Each of a cylinder hone's three arms swings on a 2 mm pin in a 12 mm slot, from 3 degrees inside parallel to 33 degrees outside. With the pin as datum and the arm parallel, the slot's floor lies 4 mm inboard and ends 18 mm ahead. A 3 mm rivet, 115 mm ahead and 1.5 mm outboard, carries a rocking stone holder, 13.6 mm wide inside, whose web lies 7.7 mm outboard of the rivet. The holder must stay parallel to the tool's axis throughout, with its tilt stopped soon beyond.

Behind the pin, a hollow cone pushes the arm open. Its face is 10.5 mm back, its mouth 28 mm wide, its slope 40 degrees off square. Its 10.2 mm sleeve, on the tool's axis 13 mm inboard, ends the opening. The stone brings 20 N inward and 7.5 N sideways. Oil and grit are everywhere; 60,000 a year.

At 60,000 a year a progressive die pays, so the arm is one 1.2 mm strip of C45, hardened to spring temper and blackened.

Its edges are turned up into a channel 11.6 mm wide and 4.2 mm high, with a rib pressed along the middle. Near the root, 20 N makes about 2,200 N mm on roughly 8.6 mm³, so 256 MPa, plus some from the drag; hardened C45 yields near 1,250 MPa.

The edges rise into ears round the pin and run out behind into a tail 12 mm long. Its two rounded tips ride in the cone, and the saddle between them lands on the sleeve at 32.7 degrees.

At the front a fork 13.2 mm wide fits inside the holder. The nose runs 18 mm past the rivet and meets the holder's web at 35.6 degrees, about 3 degrees beyond need. The eyes, 2.2 and 3.2 mm, sit close to bends, so they are drilled in line after forming.

The model, in CadQuery:

```python
"""Arm. A ribbed channel with ears for the pin and wider ones for the holder; its tail bears in the cone, its nose ends the holder's tilt."""

import cadquery as cq

EDGE = 0.5  # broken edges
ARM_T, ARM_W, ARM_BEND = 1.2, 11.6, 1.8
ARM_L, NOSE_L, NOSE_W, END_ROUND = 115, 18, 7.2, 2
ARM_H = 4.2  # the edges are turned up, to carry the root's ears and stiffen a rib that must be small between bends
SWAGE_L, SWAGE_W, SWAGE_H, SWAGE_X = 102, 1.2, 1, -57  # the rib
EYE_OFFSET, EYE_ROUND, EYE_D = 3.4, 3.4, 3.2  # the eye in the tip's ears, off the strip
TIP_EAR_FRONT, TIP_EAR_BACK, EAR_GAP = 9, 13, 2
BACK_Z, ROOT_EAR_R, ROOT_EYE_D, EAR_BLEND = -3.1, 3.2, 2.2, 3  # the strip's inner face and the ears round the pin
TAIL_L, TAIL_TAPER, TAIL_WRAP, TIP_ROUND = 12, 5.5, 55, 1  # the edges run out to two tips, 55 degrees up their bends
SADDLE_X, SADDLE_R = 9.8, 3.8  # between the tips; it lands on the cone's sleeve
ARM_ROUND = ARM_BEND + ARM_T
STRIP_W, FORK_W = ARM_W - 2 * ARM_ROUND, NOSE_W + 2 * ARM_ROUND
STRIP_TOP, BEND_Z, EDGE_Z = BACK_Z + ARM_T, BACK_Z + ARM_ROUND, BACK_Z + ARM_H
EDGE_X = TIP_EAR_BACK + EAR_GAP - ARM_L
RIVET_Z = STRIP_TOP + EYE_OFFSET


def channel(width, side):
    """The arm's strip with both edges bent up, cut to an outline seen from the side."""
    section = cq.Workplane("YZ", origin=(0, 0, BACK_Z + width))
    outer = section.rect(width, 2 * width).extrude(2 * ARM_L, both=True).edges("|X").fillet(ARM_ROUND)
    inner = (
        section.rect(width - 2 * ARM_T, 2 * width - 2 * ARM_T)
        .extrude(2 * ARM_L, both=True)
        .edges("|X")
        .fillet(ARM_BEND)
    )
    return outer.cut(inner).intersect(side)


def arm_flank():
    """The upright edges from the side: they rise to the pin's ears and fall along the tail."""
    flank = (
        cq.Workplane("XZ")
        .polyline([(EDGE_X, 2 * BACK_Z), (TAIL_L, 2 * BACK_Z), (TAIL_L, BEND_Z), (TAIL_L - TAIL_TAPER, BEND_Z),
                   (ROOT_EAR_R / 2, EDGE_Z + EDGE), (0, EDGE_Z), (EDGE_X, EDGE_Z)])
        .close()
        .extrude(ARM_W, both=True)
        .union(cq.Workplane("XZ").circle(ROOT_EAR_R).extrude(ARM_W, both=True))
    )
    for x, radius in ((EDGE_X, TIP_ROUND), (-ROOT_EAR_R, EAR_BLEND), (ROOT_EAR_R, EAR_BLEND)):
        flank = flank.edges("|Y").edges(cq.selectors.NearestToPointSelector((x, 0, EDGE_Z))).fillet(radius)
    return flank


ear = (
    cq.Workplane("XZ", origin=(-ARM_L - TIP_EAR_FRONT, 0, BACK_Z))
    .rect(TIP_EAR_FRONT + TIP_EAR_BACK, RIVET_Z + EYE_ROUND - BACK_Z, centered=False)
    .extrude(FORK_W, both=True)
    .edges("|Y")
    .edges(">Z")
    .fillet(EYE_ROUND)
)

run_out = (
    cq.Workplane("YZ", origin=(TAIL_L - TAIL_TAPER, STRIP_W / 2, BEND_Z))
    .rect(ARM_W, ARM_T + ARM_ROUND, centered=False)
    .workplane(offset=TAIL_TAPER)
    .transformed(rotate=(0, 0, TAIL_WRAP - 90))
    .rect(ARM_W, ARM_T + ARM_ROUND, centered=False)
    .loft()
)
arm = channel(ARM_W, arm_flank()).cut(run_out).cut(run_out.mirror("XZ"))
arm = arm.faces(">X").edges(">Z").fillet(TIP_ROUND)

strip = (
    cq.Workplane("XY", origin=(0, 0, BACK_Z))
    .polyline([(-ARM_L - NOSE_L, -NOSE_W / 2), (EDGE_X - EAR_GAP, -NOSE_W / 2), (EDGE_X, -STRIP_W / 2),
               (EDGE_X, STRIP_W / 2), (EDGE_X - EAR_GAP, NOSE_W / 2), (-ARM_L - NOSE_L, NOSE_W / 2)])
    .close()
    .extrude(ARM_T)
    .edges("|Z")
    .edges("<X")
    .fillet(END_ROUND)
)
arm = arm.union(strip).union(channel(FORK_W, ear))

saddle = cq.Workplane("XY").center(SADDLE_X + SADDLE_R, 0).circle(SADDLE_R).extrude(ARM_W, both=True)
root_eye = cq.Workplane("XZ").circle(ROOT_EYE_D / 2).extrude(ARM_W, both=True)
tip_eye = cq.Workplane("XZ").center(-ARM_L, RIVET_Z).circle(EYE_D / 2).extrude(FORK_W, both=True)
arm = arm.cut(saddle).cut(root_eye).cut(tip_eye)

swage = (
    cq.Workplane("XY")
    .center(SWAGE_X, 0)
    .slot2D(SWAGE_L + 2 * SWAGE_H, SWAGE_W + 2 * SWAGE_H)
    .extrude(SWAGE_H, taper=45)
)
arm = arm.union(swage.translate((0, 0, STRIP_TOP))).cut(swage.translate((0, 0, BACK_Z)))

result = arm
```
